The last layer on a transformer coil is yours. It holds the output winding's outer turns, and the two sleeved leads anchored on them at the rear, until the coil is varnished. Afterwards it stays on as the coil's outer insulation.

The coil beneath is a rounded rectangle, 74.4 mm wide and 78.0 mm from front to rear, with 16.6 mm corner radii. The output winding is 49.6 mm high, with margin tape above and below it. The bobbin's flanges are 54.2 mm apart at the coil's sides.

On each side an insulating wall stands 39.0 mm from the coil's middle, 1.8 mm from the bare coil. Windings never lie quite flat, so most of that gap has to stay free for their bulge.

The winding gives 248 V unloaded and may average 120 °C. The surroundings are dry, still air at 40 °C. Plan for 10,000 coils a year.

Adhesive insulating tape suits this job: it goes on while the coil is still on the winder, and it holds itself and the turns until the varnish sets.

The gap at the sides decides the thickness. The wrap builds 0.2 mm, which leaves 1.8 - 0.2 = 1.6 mm for the coil's bulge.

It is 54.2 mm wide, from flange to flange. Tape only as wide as the 49.6 mm winding would leave the margin tapes uncovered at both ends.

The wrap follows the coil's rounded rectangle, and so passes over the sleeved leads at the rear and holds them down. Outside it measures 74.8 x 78.4 mm.

CAD program (build123d, mm):

```python
"""Outer wrap."""

from build123d import *

BOBBIN_H = 57.8
FLANGE_T = 1.8
TUBE_X = 21.8
TUBE_Y = 22.2
TUBE_R = 1.2
CHAMBER = BOBBIN_H - 2 * FLANGE_T
PITCH = 7.5
PRIMARY = 6.5  # 8 layers of 63 turns, 0.805 over the enamel
EXTENSION = 2.4  # 4 layers of 87 turns, 0.576 over the enamel
SECONDARY = 6.2  # 8 layers of 64 turns, 0.762 over the enamel
BARRIER = 0.3
WRAP = 0.2
BARRIER_AT = PRIMARY + EXTENSION
SECONDARY_AT = BARRIER_AT + BARRIER
WRAP_AT = SECONDARY_AT + SECONDARY
TAP_ROOM = 1  # at the front, the two tap loops run up the first layer, flat between strips of aramid paper
LEAD_ROOM = 1.8  # at the rear, the secondary's sleeved ends are anchored on its last layer
LEAD_WAY = 2.4
IN_POLES, OUT_POLES, IN_X = 5, 2, PITCH / 2


def row(count):
    """The x of so many poles, slots or ribs at the terminal pitch."""
    return [(i - (count - 1) / 2) * PITCH for i in range(count)]


POLES = [(IN_X + x, -1) for x in row(IN_POLES)] + [(x, 1) for x in row(OUT_POLES)]


def lead_root(pole, build):
    x, side = POLES[pole - 1]
    return x, side * (TUBE_Y + build)


start = WRAP_AT
build = WRAP
high = CHAMBER
leads = ()

with BuildPart() as layer:
    with BuildSketch():
        for out, mode in ((start + build, Mode.ADD), (start, Mode.SUBTRACT)):
            front, rear = TAP_ROOM if out else 0, LEAD_ROOM if out > SECONDARY_AT else 0
            with Locations((0, (rear - front) / 2)):
                RectangleRounded(2 * (TUBE_X + out), 2 * (TUBE_Y + out) + front + rear, TUBE_R + out, mode=mode)
        for *_, pole, out in leads:
            with Locations(lead_root(pole, out)):
                Circle(LEAD_WAY / 2, mode=Mode.SUBTRACT)
    extrude(amount=high / 2, both=True)

result = layer.part
```
